Behind the moving cross beam of a cutting machine, a cable chain needs a bed to lie on. Depths are from the beam's rear face, heights from the plane the chain rests on, and widths from the beam's middle. The chain is 130 wide with its centre 150 deep; its fixed end takes two M5 screws, 80 apart, at +774, and its bend rolls as far as -843. The beam has M5 threads 62 high at 0, ±380 and ±760. Housings at both ends, from ±852 to ±1003, reach 82 deep, and leads come in past them. One motor's cables must lie beside the chain. Chain and lines weigh an estimated 130 N, in dust and quick starts and stops; 120 a year.

A channel folded from 3 mm DC01 does most of it in one piece. Its floor is 223 mm deep from the beam, and the outer lip rises 48 mm above it, 5 mm clear of the chain, so a sudden stop can't throw the chain off that side. Between chain and beam lies an 82 mm lane for the motor's cables, and if it were open to the chain, a stop the other way could throw the chain onto them. So a 30 x 30 x 3 steel angle is stitch welded to the floor from -845 to +845, with one leg upright 77 to 80 mm deep, 5 mm clear of the chain, and the other toward the beam. The lane is then 74 mm wide.

The inner flange stands 78 mm above the floor and takes the five M5 screws. The load bends the fold with 130 x 150 = 19.5 N m, and the tray's own 171 N with its angle, centred 103 mm deep, adds 17.6 N m; over 1700 mm of flange, 3 mm sheet sees about 15 MPa at rest.

The tray is 2006 mm long so that it reaches to the outer ends of both housings. There the flange and the inner part of the floor are cut away from ±850 on, to 84 mm deep, which leaves a floor 139 mm wide for the leads. Two 6.4 mm holes take self-clinching nuts for the chain's end, because 3 mm holds too little M5 thread.

CAD program (CadQuery, mm):

```python
"""X chain tray.

x is measured from the beam's centre line, so the beam's rear face is at x = -80 and depths run toward -x.
y is the width from the beam's middle; z is the height from the workshop floor, and the chain rests at z = 1017.
"""

import math
import cadquery as cq

HEAVY_SHEET = 3
BEAM_W = 160
BEAM_Y = 830
SHOULDER = 3
UPRIGHT_T = 25
UPRIGHT_Y = (BEAM_Y - SHOULDER, BEAM_Y - SHOULDER + UPRIGHT_T)
HOUSING_X = (-162, 186)
HOUSING_Z = (868, 1255)
HOUSING_Y = (UPRIGHT_Y[1], 1003)
CHAIN_R = 200
NARROW_W = 130
BEND_LINKS = 8
LINK = 2 * CHAIN_R * math.sin(math.pi / 2 / BEND_LINKS)
X_LINKS = (16, 6)
X_CHAIN_X = -230
X_CHAIN_Y = -450
X_TRAY_Z, X_TRAY_LIP, X_TRAY_Y = 1017, 48, 1003
ANGLE_LEG, ANGLE_T, ANGLE_L = 30, 3, 1690  # keeps the chain out of the cables' lane
SIDES = (1, -1)
CLEARANCE = {3: 3.4, 4: 4.5, 5: 5.5, 6: 6.6, 8: 9, 10: 11, 12: 13.5}
CLINCH = {4: (5.4, 7.9), 5: (6.4, 8.7)}  # self-clinching nuts: shank and body


def about(size, middle=0):
    return middle - size / 2, middle + size / 2


def block(x, y, z):
    """A box between two values on each axis."""
    return (
        cq.Workplane("XY", origin=(min(x), min(y), min(z)))
        .box(abs(x[1] - x[0]), abs(y[1] - y[0]), abs(z[1] - z[0]), centered=False)
    )


floor, lip = X_TRAY_Z - HEAVY_SHEET, X_CHAIN_X - NARROW_W / 2 - 8
guide = X_CHAIN_X + NARROW_W / 2 + 5
rear = -BEAM_W / 2
inside, outside = HEAVY_SHEET, 2 * HEAVY_SHEET  # bend radii

# the folded sheet
tray = (
    cq.Workplane("XZ")
    .moveTo(lip, X_TRAY_Z + X_TRAY_LIP)
    .lineTo(lip, floor + outside)
    .tangentArcPoint((lip + outside, floor), relative=False)
    .lineTo(rear - outside, floor)
    .tangentArcPoint((rear, floor + outside), relative=False)
    .lineTo(rear, X_TRAY_Z + 78)
    .lineTo(rear - HEAVY_SHEET, X_TRAY_Z + 78)
    .lineTo(rear - HEAVY_SHEET, X_TRAY_Z + inside)
    .tangentArcPoint((rear - HEAVY_SHEET - inside, X_TRAY_Z), relative=False)
    .lineTo(lip + HEAVY_SHEET + inside, X_TRAY_Z)
    .tangentArcPoint((lip + HEAVY_SHEET, X_TRAY_Z + inside), relative=False)
    .lineTo(lip + HEAVY_SHEET, X_TRAY_Z + X_TRAY_LIP)
    .close()
    .extrude(X_TRAY_Y, both=True)
)
for side in SIDES:
    tray = tray.cut(block((HOUSING_X[0] - 2, 0), (side * (HOUSING_Y[0] - 2), side * X_TRAY_Y), (floor, HOUSING_Z[1])))

# the angle, stitch welded to the floor: one leg upright beside the chain, the other toward the beam
angle = block((guide, guide + ANGLE_T), about(ANGLE_L), (X_TRAY_Z, X_TRAY_Z + ANGLE_LEG)).union(
    block((guide, guide + ANGLE_LEG), about(ANGLE_L), (X_TRAY_Z, X_TRAY_Z + ANGLE_T))
)
tray = tray.union(angle)

# clearance holes for the screws into the beam
tray_holes = (
    cq.Workplane("YZ", origin=(rear, 0, X_TRAY_Z + 62))
    .rarray(380, 1, 5, 1)
    .circle(CLEARANCE[5] / 2)
    .extrude(-HEAVY_SHEET)
)

# holes for self-clinching nuts under the chain's fixed end link
chain_holes = (
    cq.Workplane("XY", origin=(X_CHAIN_X, X_CHAIN_Y + X_LINKS[0] * LINK - 25, floor))
    .rarray(80, 1, 2, 1)
    .circle(CLINCH[5][0] / 2)
    .extrude(HEAVY_SHEET)
)

result = tray.cut(tray_holes).cut(chain_holes)
```
